Where a quadcopter's horizontal deck meets its vertical side plate, something has to tie the two together at a right angle. We need four per aircraft, 600 a year.

Take the inside corner, under the deck and inboard of the side plate, as datum, at the middle of the joint. Both plates are 2 mm thick. The deck has 3.4 mm holes 4 mm inboard of the corner, 10 mm either side of the middle. The side plate has 3.4 mm holes 4 mm below the corner, 5 mm either side of the middle. All take M3 × 8 button-head screws, put in from above and from outside.

A leg or an arm fitting limits the length to 34 mm, centred. As a worst case, one joint carries the whole deck force of an arm at full thrust, 585 N along the corner.

Two plates at a right angle with screws from both sides ask for a square bar with threads in two directions. I saw it from 8 mm square 6061-T6. The holes lie 4 mm from the corner both ways, so every thread runs through the middle of the bar.

The bar is 30 mm long, inside the 34 mm allowed, and leaves 3.5 mm of metal beyond the outer holes. The deck's and the side plate's threads cross at right angles with their axes 5 mm apart along the bar, so 2 mm of metal remains between them.

All four holes are tapped right through, which avoids blind tapping. An M3 × 8 screw passes 2 mm of plate and has 6 mm of thread, twice its diameter. At 585 N each of the two screws in a plate carries 293 N in shear, about 59 MPa on a 5 mm² stress area. The bar is symmetrical end for end and can't be fitted the wrong way.

CAD program (OpenSCAD, mm):

```openscad
// Deck rail. Ties the mid deck to a side plate beside the leg and the rear arm, which closes the frame's box.
//
// The origin is the middle of the bar, 4 mm inboard of the corner and 4 mm below it. +x points to the side plate, y runs along the corner, z is up.

$fn = 96;

SIDES = [1, -1];
BAR = 8;
RAIL_L = 30;
RAIL_DECK_SCREW = 10;
RAIL_SIDE_SCREW = 5;
RAIL_TAP = 3;
eps = 0.1;

module tapped(size) {
    cylinder(d = size, h = BAR + 2 * eps, center = true);
}

difference() {
    cube([BAR, RAIL_L, BAR], center = true);
    for (s = SIDES) {
        translate([0, s * RAIL_DECK_SCREW, 0])
            tapped(RAIL_TAP);
        translate([0, s * RAIL_SIDE_SCREW, 0])
            rotate([0, 90, 0])
                tapped(RAIL_TAP);
    }
}
```
